- Purpose: screen one signal pin that carries very small currents through a vacuum wall, and catch what leaks across the ceramic from pins at up to 1 kV.
- Heights from the sensor's sealing face, negative toward the air.
- Signal pin: 1.6 mm thick, on the axis, from −42 to +0.5 mm.
- Alumina bead inside: 5.9 mm across, from −20 to −15 mm. Alumina disc outside: hole 7.1 mm, same heights. Both are brazed on, vacuum-tight.
- Air side: a slit, springy screen with a 6.95 mm bore pushes on. Its mouth comes to −33.5 mm and the insulation inside it ends at −40.5 mm. A live contact 2.9 mm thick reaches −36.5 mm.
- Vacuum side: a live cup, 7.5 mm across, begins at −2 mm.
- Bakes at 200 °C; 1,000 a year.

The tube sits between two pieces of alumina in one braze, so it must shrink about as they do. Kovar does. The outside is 7 mm and the bore 6 mm, which leaves 0.05 mm of braze gap on each side and a 0.5 mm wall.

Its length comes from what it has to cover. On the air side it runs to −39.5 mm. That puts 6 mm of it inside the springy screen, 1 mm short of the insulation, and 3 mm of it round the live contact with 1.55 mm between them. On this side the signal is therefore never bare. On the vacuum side it stops at −3.5 mm, 1.5 mm from the cup. That makes 36 mm in all.

It is cut to length and faced on a lathe. A 0.25 mm chamfer on each outer edge brings the leading end down to 6.5 mm, so that it enters the 6.95 mm screen easily. Gold plating after brazing keeps the sliding contact clean.

CAD program (build123d, mm):

```python
"""Guard tube. Screens the signal pin, and takes up what leaks across the disc from the other pins."""

from build123d import *

GUARD_D = 7
GUARD_BORE = 6
GUARD_END = -39.5
GUARD_TOP = -3.5
WIRE_CHAMFER = 0.25
CUT = Mode.SUBTRACT
STANDING = (Align.CENTER, Align.CENTER, Align.MIN)


def shaft(d, z0, z1, mode=Mode.ADD):
    with Locations((0, 0, min(z0, z1))):
        Cylinder(d / 2, abs(z1 - z0), align=STANDING, mode=mode)


def bore(d, z0, z1):
    shaft(d, z0, z1, CUT)


def rims(part, d, *heights):
    """The round edges of one diameter at the given heights."""
    return [e for e in part.edges().filter_by(GeomType.CIRCLE)
            if abs(2 * e.radius - d) < 1e-3 and any(abs(e.arc_center.Z - z) < 1e-3 for z in heights)]


with BuildPart() as guard:
    shaft(GUARD_D, GUARD_END, GUARD_TOP)
    bore(GUARD_BORE, GUARD_END, GUARD_TOP)
    chamfer(rims(guard, GUARD_D, GUARD_END, GUARD_TOP), WIRE_CHAMFER)

result = guard.part
```
